The bearings of a ball screw are clamped on its shaft by a nut, which must hold its setting for years and still come off for service.

- Shaft thread: M8 x 1, 10 mm long from the seat. Beyond it the shaft is kept free for a coupling.
- Seat: a ring 10.8 mm across, square to the shaft. A fixed cap with a 15 mm bore ends 0.5 mm short of the seat.
- A spanner reaches it only along the shaft, through a 30 mm opening whose face is 37 mm from the seat; a small key also gets in from above or below. A key in the shaft's end stops it from turning meanwhile.
- Tightening torque 3 N m; thrust 1,000 N either way.
- Locking must not damage the shaft's thread, and must work after the torque has been set.
- 10,000 a year.

Since a spanner gets in only along the shaft, I choose a plain hexagon for a box spanner, with room for the key through its middle. At 16 mm across flats it passes the 30 mm opening with its spanner. Bright C45 bar comes in that size, so the flats need no cutting: the bar is sawn, then faced and tapped in one chucking, which keeps the seat square to the thread.

For locking, an M3 hole goes through the middle of one flat to the thread. A brass-tipped set screw in it is tightened after the nut and presses on the shaft's thread without marking it. The wall there is 4 mm, enough for a screw 4 mm long.

The nut is 9 mm long: 3 mm of metal on either side of the M3 hole, and still within the shaft's 10 mm of thread. Both ends are bevelled to 15.6 mm.

The part in OpenSCAD (millimetres):

```openscad
// Locknut.

$fn = 96;

LEAD_IN = 0.3;
FIXED_BEARING = [8, 19, 6, 11.5];  // 719/8: bore, outside, width, over the inner ring
LOCKNUT_FLATS = 16;
LOCKNUT_L = 9;
LOCKNUT_FACE_D = 15.6;

// A solid of revolution about z from [diameter, z] corners.
module turned(profile) {
    rotate_extrude()
        polygon([for (p = profile) [p[0] / 2, p[1]]]);
}

module locknut() {
    bore = FIXED_BEARING[0];
    c = LEAD_IN;
    length = LOCKNUT_L;
    corner = 2;

    difference() {
        intersection() {
            linear_extrude(height = length)
                circle(r = LOCKNUT_FLATS / 2 / cos(30), $fn = 6);
            turned([
                [bore, c],
                [bore + 2 * c, 0],
                [LOCKNUT_FACE_D, 0],
                [LOCKNUT_FACE_D + 2 * corner, corner],
                [LOCKNUT_FACE_D + 2 * corner, length - corner],
                [LOCKNUT_FACE_D, length],
                [bore + 2 * c, length],
                [bore, length - c]
            ]);
        }
        // M3 for the set screw
        translate([0, 0, LOCKNUT_L / 2])
            rotate([90, 0, 0])
                cylinder(h = LOCKNUT_FLATS, r = 3 / 2);
    }
}

locknut();
```
